At the lower end of a drone's camera boom, a tray has to hold an action camera that students change without tools; ten trays a year. The boom is a 19 × 10 mm tube with 1 mm walls and a 2.7 mm cross hole 16.5 mm from its end. The camera, 35 × 54 × 20 mm and 130 g with its lens, lies flat across that end, its centre offset 8 mm along the tube's wide side and 10 mm across it. Its lens faces away from the boom, near one short end, where the sockets start 8.4 mm above its back; its battery slides out of the other end, 6.5 mm above the back. A rubber strap, 7 × 1.5 mm with eyes for 3 mm pegs, pulls with 15 N. A brass weight, 7.5 mm across, must hang inside the tube on an M3 screw, and a hand may push the lens with 50 N, 42.5 mm beyond the tube's end.

A tray with a hook, pegs and a plug has undercuts on several sides, so it is printed from PA12 powder.

The plug goes 28 mm into the tube and is bonded, with an M2.5 bolt to back the glue. It measures 16.5 × 7.5 mm at the root, and 50 N × 42.5 mm / 155 mm³ gives 14 MPa, about a third of what nylon stands. Its end takes an M3 insert for the balance weight.

The camera's lens end slides under a hook on the high cheek, and its far end drops behind a heel. The heel is 2.5 mm high, so the battery still comes out above it; the wall at the lens end is 6.5 mm high and stays below the sockets.

The strap then runs over the camera from a low peg to a high one. The floor is 3.5 mm thick and the walls 2.2 mm, with 0.5 mm of play round the camera.

The model, in build123d:

```python
"""Lower holder."""

from build123d import *

M25_CLEAR = 2.7
INSERT_DEPTH = {2: 4.5, 3: 6.5}
SLIP = 0.5  # play of printed fits
RIB_W, RIB_TIGHT = 1, 0.08  # in a tube, ribs centre the plug while epoxy sets in the play between them
TUBE_WALL = 1
BOOM_W = 19
BOOM_T = 10
BOOM_BOTTOM = -201.5
BOOM_BOLTS = (178, -185)
CAMERA_W = 35
CAMERA_L = 54
CAMERA_H = 20
CAMERA_Y = 10
LOWER_X = -8
HOLDER_T, HOLDER_WALL, HOLDER_PLUG = 3.5, 2.2, 20
CHEEKS = {-1: (16, 8, 2.5), 1: (-10, 18.5, 18.5)}  # on each side: where it starts, its height, the height of its peg
HOLDER_W, HOLDER_L = (size + SLIP + 2 * HOLDER_WALL for size in (CAMERA_W, CAMERA_L))
HOOK_L, HOOK_REACH, HOOK_T, HEEL_H = 4, 3, 2, 2.5
STRAP_Y = 26
STRAP_T = 1.5
PEG_D = 3
WEIGHT_SEAT = HOLDER_PLUG + 8
LOW = (Align.CENTER, Align.CENTER, Align.MIN)
CUT = Mode.SUBTRACT
X, Y, Z = Vector(1, 0, 0), Vector(0, 1, 0), Vector(0, 0, 1)


def facing(at, way, across=None):
    """A place at a point, with its Z along the way."""
    return Location(Plane(origin=at, z_dir=way, x_dir=across))


def rod(at, way, d, length, mode=Mode.ADD):
    with Locations(facing(at, way)):
        Cylinder(d / 2, length, align=LOW, mode=mode)


def cone(at, way, d0, d1, length, mode=Mode.ADD):
    with Locations(facing(at, way)):
        Cone(d0 / 2, d1 / 2, length, align=LOW, mode=mode)


def slab(xs, ys, zs, mode=Mode.ADD):
    with Locations([tuple(sum(span) / 2 for span in (xs, ys, zs))]):
        Box(*(abs(b - a) for a, b in (xs, ys, zs)), mode=mode)


def insert_hole(at, way, size):
    rod(at, way, size + 1, INSERT_DEPTH[size], CUT)


def tube_plug(plane, w, h, length):
    """A spigot for a tube of w x h, with a lead-in and two centring ribs on each side."""
    w, h = w - 2 * TUBE_WALL, h - 2 * TUBE_WALL
    with BuildPart() as plug:
        with BuildSketch(plane):
            RectangleRounded(w - SLIP, h - SLIP, 0.8)
        extrude(amount=length)
        chamfer(plug.faces().sort_by(Axis(plane.origin, plane.z_dir))[-1].edges(), 0.7)
        with BuildSketch(plane):
            with GridLocations(w - 3, 1, 2, 1):
                Rectangle(RIB_W, h + RIB_TIGHT)
            with GridLocations(1, h - 3, 1, 2):
                Rectangle(w + RIB_TIGHT, RIB_W)
        extrude(amount=length - 1.5)
    return plug.part


def holder(centre, bolt, lip, plug, nose):
    """A camera tray on a plug; Z points away from the boom's end. lip is the outline of the near wall, nose the tray's width there."""
    near, far, left, right = CAMERA_Y - HOLDER_L / 2, CAMERA_Y + HOLDER_L / 2, centre - HOLDER_W / 2, centre + HOLDER_W / 2
    toe, hook = CAMERA_Y - CAMERA_L / 2, HOLDER_T + CAMERA_H + SLIP / 2
    with BuildPart() as tray:
        with BuildSketch():
            Polygon((nose[0], near), (nose[1], near), (right, CHEEKS[1][0]), (right, far), (left, far), (left, CAMERA_Y), align=None)
        extrude(amount=HOLDER_T)
        add(tube_plug(Plane(origin=(0, 0, 0), x_dir=X, z_dir=-Z), BOOM_W, BOOM_T, plug))
        rod((0, -BOOM_T / 2, -bolt), Y, M25_CLEAR + SLIP, BOOM_T, CUT)
        with BuildSketch(Plane.XZ.offset(-near)):
            Polygon(*[(x, HOLDER_T + z) for x, z in lip], align=None)
        extrude(amount=-HOLDER_WALL)
        # The camera's lens end goes under a hook on the high cheek; its far end drops behind a heel, under the strap
        slab((centre - 10, centre + 10), (far - HOLDER_WALL, far), (HOLDER_T, HOLDER_T + HEEL_H))
        with BuildSketch(Plane.YZ.offset(right)):
            Polygon((CHEEKS[1][0], HOLDER_T), (CHEEKS[1][0], HOLDER_T + CHEEKS[1][1]), (toe + HOOK_L, hook + HOOK_T), (toe, hook + HOOK_T), (toe, hook - HOOK_REACH), align=None)
        extrude(amount=HOLDER_WALL, dir=-X)
        slab((centre + CAMERA_W / 2 - HOOK_REACH, right), (toe, toe + HOOK_L), (hook, hook + HOOK_T))
        for s, (start, height, peg) in CHEEKS.items():
            side = centre + s * HOLDER_W / 2
            slab((side - s * HOLDER_WALL, side), (start, far - 2), (HOLDER_T, HOLDER_T + height))
            rod((side, STRAP_Y, peg), s * X, PEG_D, STRAP_T + SLIP)
            cone((side + s * (STRAP_T + SLIP), STRAP_Y, peg), s * X, PEG_D + 1.6, PEG_D, 2)
    return tray.part


nose = (LOWER_X - HOLDER_W / 2, LOWER_X + HOLDER_W / 2)
with BuildPart() as tray:
    add(holder(LOWER_X, BOOM_BOLTS[1] - BOOM_BOTTOM, [(-12, 0), (nose[1], 0), (nose[1], 6.5), (-12, 6.5)], WEIGHT_SEAT, nose))
    # The plug carries the trim weight
    insert_hole((0, 0, -WEIGHT_SEAT), Z, 3)

result = tray.part
```
